A standing wheelchair raises its user on two of these arms, one a side, which swing through 77°. Positions are (along, above) in mm from the main pivot, forward positive.

- Main pivot (0, 0): an 18 mm plastic bush with a 24 mm flange.
- Actuator at (77, −91): its fork has an 8.4 mm slot and a 10 mm pin in a 12 mm bush. It pulls 3000 N, at a lever of up to 119 mm.
- Gas spring stud at (−117, −19): M6, 400 N.
- The backrest's pivot at (−470, 0) is in a separate lug, 18 mm inboard. The lug's spacer bolts to the arm with M4 screws at (−482, −18), (−468, −32) and (−448, −15).
- M8 screw of the tube that ties both arms: (−436, −45).
- Hands can reach the edges.
- 80 arms are needed a year.

All the interfaces lie in one plane, and the actuator's fork takes 8 mm, so the arm is a flat 8 mm plate of 6061-T6, cut by laser. Holes that fit are reamed afterwards in a jig.

The actuator can put 357 N m into the arm at the main pivot. Below the 18 mm bore 69 mm of plate remains, and even alone it sees only 357 000 / (8 × 69² / 6) = 56 MPa. Toward the rear the moment falls and the plate narrows to about 60 mm, still deep enough for the lug's screws.

The horn reaches down in the same plate, so no weld carries the actuator. Round its 12 mm hole at least 7 mm of metal is left, and 3000 N presses on the hole with 31 MPa. The M4 holes are tapped in the arm, which keeps nuts off its outer face. A 0.3 mm chamfer runs along both faces' edges for the hands.

The part in FreeCAD (millimetres):

```python
"""Lift arm."""

import math
import FreeCAD as App
import Part
from FreeCAD import Vector

EDGE_BREAK = 0.3  # on cut edges that a hand meets, where the piece is too long to be tumbled

BUSH_D = 18
PLATE = 8
ARM_OUTLINE = [(8, 17, 16), (-492, -9, 3), (-486, -66, 50), (56, -80, 6), (63, -106, 12), (92, -104, 14), (87, -63, 10)]  # corner and its radius
HORN, SPRING_TOP, ARM_TIE = (77, -91), (-117, -19), (-436, -45)
HEAD_SCREWS = [(-482, -18), (-468, -32), (-448, -15)]


def outline(corners):
    """A flat face from (x, y, corner radius)."""
    points, edges, arcs = [Vector(x, y, 0) for x, y, r in corners], [], []
    count = len(points)
    for k, c in enumerate(points):
        radius = corners[k][2]
        a = (points[k - 1] - c).normalize()
        b = (points[(k + 1) % count] - c).normalize()
        half = a.getAngle(b) / 2
        reach = radius / math.tan(half)
        middle = c + (a + b).normalize() * (radius * (1 / math.sin(half) - 1))
        arcs.append((c + a * reach, middle, c + b * reach))
    for k, (start, middle, end) in enumerate(arcs):
        edges.append(Part.Arc(start, middle, end).toShape())
        edges.append(Part.LineSegment(end, arcs[(k + 1) % count][0]).toShape())
    return Part.Face(Part.Wire(edges))


def cut_edges(part):
    """The square edges along the outline of a plate, on both of its faces."""
    return [e for e in part.Edges
            if len(e.Vertexes) == 2 and abs(e.Vertexes[0].Z - e.Vertexes[1].Z) < 1e-6]


def plate_part(face, thick, holes=()):
    plate = face.extrude(Vector(0, 0, thick))
    for (x, y), d in holes:
        plate = plate.cut(Part.makeCylinder(d / 2, 3 * thick, Vector(x, y, -thick)))
    return plate


arm = plate_part(outline(ARM_OUTLINE), PLATE, [((0, 0), BUSH_D), (HORN, 12), (SPRING_TOP, 6.5), (ARM_TIE, 8.5), *[(p, 4) for p in HEAD_SCREWS]])
arm = arm.makeChamfer(EDGE_BREAK, cut_edges(arm))

result = arm
Part.show(result)
```
